Four insulating boards line the floor and roof of an incubator's jacket, two to each, 12,000 a year. Those on the floor also carry the heated chamber. One shape should serve all four places.

Depths are from the cabinet's rear face, widths from its middle.
- Floor: a steel deck, 615 mm wide between its flanges. The front frame's inner face is 558.5 deep. Hinge screws reach in to 303, 548 deep and 21 mm above the deck.
- The chamber's flat underside is 40 mm above the deck. Full, it weighs 500 N. A foil heater 250 mm wide is stuck to its middle, and another runs round its mouth, from 503 to 552 deep; keep off both, and leave air under the rest.
- Roof: a 1 mm ledge runs along one side, from 292 outward. The frame's 1.5 mm flange reaches back to 530. Plugs at ±255, 546 deep, hang 5 mm below the roof.
- Boards enter from behind, through an opening 570 mm wide.
- Heat loss: at most 1 W/m²K over most of the area.

The rear opening sets the width. One board across the cabinet, clear of the hinge screws, would be 603 mm wide and would pass 570 mm only when tilted, so each level has two boards of 301 × 543 mm, which go in flat. They are moulded in rigid polyurethane foam, which both insulates and bears load, with 1.5° of draft, and 5° on the rib.

The slab is 30 mm thick: at 0.03 W/mK it passes 0.03 / 0.03 = 1 W/m²K. A rib 10 mm high fills the rest of the 40 mm under the chamber and leaves air beside it. The rib is 30 mm wide and stands 151 mm from the middle, so its inner edge is 11 mm clear of the middle heater. It ends 493.5 deep, 9.5 mm short of the one round the mouth. Its top measures 28.3 × 418 mm after draft: 250 N / 11,800 mm² = 0.02 MPa, a light load for rigid foam.

The face against the steel is stepped back 7 mm deep along its edges, 18 mm wide at the sides and 29 mm at the front. On the roof that clears the ledge, the frame's flange and the plugs. The rib does nothing up there, but one mould makes all four boards.

CAD program (FreeCAD, mm):

```python
"""End foam, as it lies on the floor; on the roof it is turned over.

The origin is the board's middle, 151 from the cabinet's middle and 283.5 deep.
z = 0 is the face against the steel, and +y points to the front.
"""

import math

import FreeCAD as App
import Part
from FreeCAD import Vector

T = 1
LAP = 18
DECK_Z, LAP_Y, FOAM_T, FOAM_Y = 124, 527, 30, (12, 555)
FOAM_W = 301
FOAM_REBATE = 7
CH_H = 665
CH_Z = 497.5
FLOOR_Z = CH_Z - CH_H / 2


def rounded_rectangle(width, length, radius, y, z):
    """A wire centred on (0, y) at height z."""
    dx, dy = width / 2 - radius, length / 2 - radius
    corners = [(dx, dy, 0), (-dx, dy, 90), (-dx, -dy, 180), (dx, -dy, 270)]
    arcs = [
        Part.makeCircle(radius, Vector(cx, y + cy, z), Vector(0, 0, 1), a, a + 90)
        for cx, cy, a in corners
    ]
    edges = []
    for i, arc in enumerate(arcs):
        following = arcs[(i + 1) % 4]
        start = arc.valueAt(arc.LastParameter)
        end = following.valueAt(following.FirstParameter)
        edges += [arc, Part.makeLine(start, end)]
    return Part.Wire(edges)


def tapered_block(width, length, radius, y, z, height, taper):
    """A rounded block that narrows away from z; a negative height goes down."""
    inset = abs(height) * math.tan(math.radians(taper))
    base = rounded_rectangle(width, length, radius, y, z)
    end = rounded_rectangle(
        width - 2 * inset, length - 2 * inset, radius - inset, y, z + height
    )
    return Part.makeLoft([base, end], True, True)


def make_foam(width, margin):
    """A slab that reaches the front frame; its rebate clears the roof's ledge, flange and plugs."""
    slab = tapered_block(
        width, FOAM_Y[1] - FOAM_Y[0], 3, 0, FOAM_REBATE, FOAM_T - FOAM_REBATE, 1.5
    )
    rebated = tapered_block(
        width - 2 * margin,
        LAP_Y - FOAM_Y[0] - 2,
        3,
        (LAP_Y - FOAM_Y[1]) / 2,
        FOAM_REBATE,
        -FOAM_REBATE,
        1.5,
    )
    return slab.fuse(rebated)


foam = make_foam(FOAM_W, LAP)
rib = tapered_block(30, 420, 5, 0, FOAM_T, FLOOR_Z - T - DECK_Z - FOAM_T, 5)

result = foam.fuse(rib).removeSplitter()
Part.show(result)
```
